- Links a ball nut to the sliding plate of a linear axis.
- Datum: the ball screw's axis.
- Ball nut: body 28 mm across and 47 long; flange 48 mm across with flats 40 apart; six 5.5 mm holes on a 38 mm circle, four at 45 degrees and two level with the axis.
- Sliding plate: its flat underside is 63 mm above the axis. It is 15 mm thick on two axes and 8 on the third; the same M6 x 25 screws should serve all.
- Neighbours that stand still: a beam 30 mm to one side, a cover 34 mm to the other, a tray 45 mm below.
- Thrust: 250 N, both ways.
- Three a year.

Thrust acts 63 mm below the plate, so 250 N tips the block with 16 N m. Over half its 40 mm length that pulls the two top screws with about 400 N each, very little for M6. Stiffness and true faces matter more than strength, so it is milled from aluminium bar and anodised.

The block is 50 mm wide and reaches 25 mm below the axis, just enough to back the 48 mm flange. That leaves 5 mm to the beam and 9 to the cover. The 28 mm bore locates the nut, with a small chamfer to lead it in, and four M5 threads match the flange's holes at 45 degrees. Its other two holes stay empty, for 250 N is only 63 N on each of four screws.

The two M6 threads in the top are 20 mm deep. A 25 mm screw enters 10 mm through the thick plate and 17 mm through the thin one, so one block and one screw suit all three axes.

The part in build123d (millimetres):

```python
"""Nut block."""

import math
from functools import cache
from build123d import *

Y = Vector(0, 1, 0)
Z = Vector(0, 0, 1)
SIDES = (-1, 1)  # left, right
LOW = (Align.CENTER, Align.CENTER, Align.MIN)
PITCH = {3: 0.5, 4: 0.7, 5: 0.8, 6: 1, 8: 1.25, 10: 1.5, 12: 1.75}


def sin(a):
    return math.sin(math.radians(a))


def cos(a):
    return math.cos(math.radians(a))


def tan(a):
    return math.tan(math.radians(a))


BLOCK_TOP = 108
SCREW_W = 45
NUT_D = 28
NUT_CIRCLE = 38
NUT_BLOCK, NUT_BLOCK_FOOT, NUT_BLOCK_SCREWS = (40, 50), 25, 30


def facing(origin, z=Z, x=None):
    """A place whose z looks along z."""
    return Plane(Vector(origin), x_dir=x, z_dir=z).location


def ring(d, count, start=0):
    return [(d / 2 * cos(start + k * 360 / count), d / 2 * sin(start + k * 360 / count)) for k in range(count)]


def holes(d, points, way=Z, depth=None):
    """Holes from the points along way, or right through both ways."""
    with Locations(*[facing(p, way) for p in points]):
        Cylinder(d / 2, depth or 300, align=LOW if depth else Align.CENTER, mode=Mode.SUBTRACT)


def blind_holes(d, points, way, depth):
    """Tapped blind holes, with the tap drill's run-out and point."""
    core, deep = (d - PITCH[d]) / 2, depth + 3 * PITCH[d]
    holes(d, points, way, depth)
    holes(2 * core, points, way, deep)
    with Locations(*[facing(Vector(p) + way * deep, way) for p in points]):
        Cone(core, 0, core / tan(59), align=LOW, mode=Mode.SUBTRACT)


def turned(profile, mode=Mode.ADD):
    """Revolves (radius, z) corners about z."""
    with BuildSketch(Plane.XZ) as outline:
        Polygon(*profile, align=None)
    revolve(outline.sketch, axis=Axis.Z, mode=mode)


def rectangle(a, b, r=3, x=0, y=0):
    with BuildSketch() as outline:
        with Locations((x, y)):
            RectangleRounded(a, b, r) if r else Rectangle(a, b)
    return outline.sketch


def plate(outline, t, mode=Mode.ADD):
    extrude(outline, amount=t, dir=Z, mode=mode)


@cache
def make_nut_block():
    """z is the ball screw's axis; the nut's flange seats on z = 0, and y is up."""
    top = BLOCK_TOP - SCREW_W
    with BuildPart() as housing:
        plate(rectangle(NUT_BLOCK[1], top + NUT_BLOCK_FOOT, 0, y=(top - NUT_BLOCK_FOOT) / 2), NUT_BLOCK[0])
        holes(NUT_D, [(0, 0)])
        turned([(0, 0), (NUT_D / 2 + 0.5, 0), (NUT_D / 2, 0.5), (0, 0.5)], Mode.SUBTRACT)
        blind_holes(5, ring(NUT_CIRCLE, 4, 45), Z, 12)
        blind_holes(6, [(s * NUT_BLOCK_SCREWS / 2, top, NUT_BLOCK[0] / 2) for s in SIDES], -Y, 20)
    return housing.part


result = make_nut_block()
```
